- 50,000 a year, for the gearbox of a small servo; greased.
- The part is a wheel with a pinion above it, turning on a fixed 1.0 mm hardened pin. Datum: the wheel's underside, z 0, on that pin's axis.
- The pin stands in a hood that pokes up under the wheel: radius 2.5 to z 0.55, then a boss of radius 1.4 to z 0.8, on which the gear may rest. A fixed boss above starts at z 5.2.
- Both mating gears are on one axis, 6.25 mm away. The driver has module 0.2, 13 teeth, 20°, shift +0.75, z −0.4 to 2.1. The driven wheel has module 0.34, 29 teeth, 23.5°, shift −0.31, z 2.1 to 4.9.
- Side walls leave radius 5.2.
- Torque at stall 0.045 N m on 6 V; about 780 rpm running free on 4.8 V.

The hood sits where a plain wheel's hub would be, so I dish the wheel 0.9 mm deep from below. That leaves a 0.8 mm web above the dish and a 0.8 mm rim under the tooth roots, and the bore starts inside the dish, 0.1 mm above the boss.

At 6.25 mm the driver calls for 49 teeth and the driven wheel for a pinion of 8. That pinion carries 0.045 / 0.00136 = 33 N at stall, so the gear is PA6-GF30. Only 0.55 mm of rim is left round the 1.02 mm bore, which is the thinnest place.

Injection moulding forms teeth and bore in one shot. The gates can feed into the dish outside the hood, so their stubs touch nothing. The gear ends at z 5.1 and floats 0.2 mm in all between the two bosses.

CAD program (build123d, mm):

```python
"""Second gear."""

import math
from collections import namedtuple
from build123d import *

DRAFT = 0.5
LEAD_IN = 0.3
Teeth = namedtuple("Teeth", "module count shift angle foot tip")
SECOND_WHEEL = Teeth(0.2, 49, -0.49, 20, 4.69, 5.02)
SECOND_PINION = Teeth(0.34, 8, 0.2, 23.5, 1.24, 1.76)
BACKLASH = 0.03  # in each mesh; half of it is taken off the teeth of each gear
END_FLOAT, WHEEL_GAP, OUTPUT_GAP = 0.2, 0.4, 0.3  # along each pin in all, from wheel to wheel, under the output wheel
PIN_PLAY = 0.02
FAR_PIN_D = 1.0
FIRST_Z, FIRST_FACE = 17.95, 1.0
SECOND_Z, SECOND_FACE, SECOND_DISH = FIRST_Z + FIRST_FACE + WHEEL_GAP, 1.7, 0.9
THIRD_Z, THIRD_FACE = SECOND_Z + SECOND_FACE + WHEEL_GAP, 2.8
OUTPUT_Z = THIRD_Z + THIRD_FACE + OUTPUT_GAP
RIM_T = 0.8
THRUST_HUB_R = 1.2
WHEEL_GATES = 3
WHEEL_GATE_R = 3.0
GATE_WELL_D = 1.3
GATE_WELL_DRAFT = 5
WHEEL_WELL_H = 0.35
FAR_BOSS_Z = OUTPUT_Z
SLOPE = math.tan(math.radians(DRAFT))
UP = (Align.CENTER, Align.CENTER, Align.MIN)
BACK = -90


def level(z):
    return Plane.XY.offset(z)


def polar(r, degrees):
    return (r * math.cos(math.radians(degrees)), r * math.sin(math.radians(degrees)))


def half_tooth(teeth, r):
    """Half the angle that an involute tooth takes up at radius r, in degrees."""
    involute = lambda a: math.tan(a) - a
    alpha, pitch_r = math.radians(teeth.angle), teeth.module * teeth.count / 2
    thickness = teeth.module * (math.pi / 2 + 2 * teeth.shift * math.tan(alpha)) - BACKLASH / 2
    return math.degrees(thickness / (2 * pitch_r) + involute(alpha) - involute(math.acos(min(1, pitch_r * math.cos(alpha) / r))))


def base_radius(teeth):
    return teeth.module * teeth.count / 2 * math.cos(math.radians(teeth.angle))


def root_radius(teeth):
    """The bottom of the full round that joins two flanks at their feet."""
    half_gap = math.radians(180 / teeth.count - half_tooth(teeth, teeth.foot))
    lean = half_gap + math.acos(min(1, base_radius(teeth) / teeth.foot))
    return teeth.foot * (math.cos(half_gap) - math.sin(half_gap) * (1 - math.sin(lean)) / math.cos(lean))


def gear_outline(teeth, facing, gap=False):
    """A spur gear with fully rounded roots, and with a tooth, or a gap, toward the angle facing."""
    step, foot, tip = 360 / teeth.count, teeth.foot, teeth.tip
    base = max(foot, base_radius(teeth))
    flank = [(r, half_tooth(teeth, r)) for r in (base + (tip - base) * f for f in (0, 0.06, 0.2, 0.42, 0.7, 1))]
    at_foot, at_tip = flank[0][1], flank[-1][1]
    with BuildSketch() as outline:
        with BuildLine():
            for k in range(teeth.count):
                middle = facing + step * (k + gap / 2)
                for side in (-1, 1):
                    Spline(*[polar(r, middle + side * a) for r, a in flank])
                    if base > foot:
                        Line(polar(foot, middle + side * at_foot), polar(base, middle + side * at_foot))
                Line(polar(tip, middle - at_tip), polar(tip, middle + at_tip))
                ThreePointArc(polar(foot, middle + at_foot), polar(root_radius(teeth), middle + step / 2), polar(foot, middle + step - at_foot))
        make_face()
    return outline.sketch


wheel = SECOND_WHEEL
wheel_facing = BACK
face = SECOND_FACE
pinion = SECOND_PINION
pinion_facing = BACK
length = FAR_BOSS_Z - END_FLOAT / 2 - SECOND_Z
pin_d = FAR_PIN_D
dish = SECOND_DISH
hub = 0

rim_r, bore_r = root_radius(wheel) - RIM_T, (pin_d + PIN_PLAY) / 2
with BuildPart() as gear:
    extrude(gear_outline(wheel, wheel_facing, gap=True), face)
    with BuildSketch(level(face)):
        add(gear_outline(pinion, pinion_facing))
    extrude(amount=length - hub - face)
    if hub:
        Cylinder(THRUST_HUB_R, length, align=UP)
    if dish:
        Cone(rim_r + dish * SLOPE, rim_r, dish, align=UP, mode=Mode.SUBTRACT)
    else:
        with BuildSketch():  # wells for the gates
            with PolarLocations(WHEEL_GATE_R, WHEEL_GATES):
                Circle(GATE_WELL_D / 2)
        extrude(amount=WHEEL_WELL_H, taper=GATE_WELL_DRAFT, mode=Mode.SUBTRACT)
    Hole(bore_r)
    with Locations((0, 0, dish)):
        Cone(bore_r + LEAD_IN / 2, bore_r, LEAD_IN / 2, align=UP, mode=Mode.SUBTRACT)

result = gear.part
```
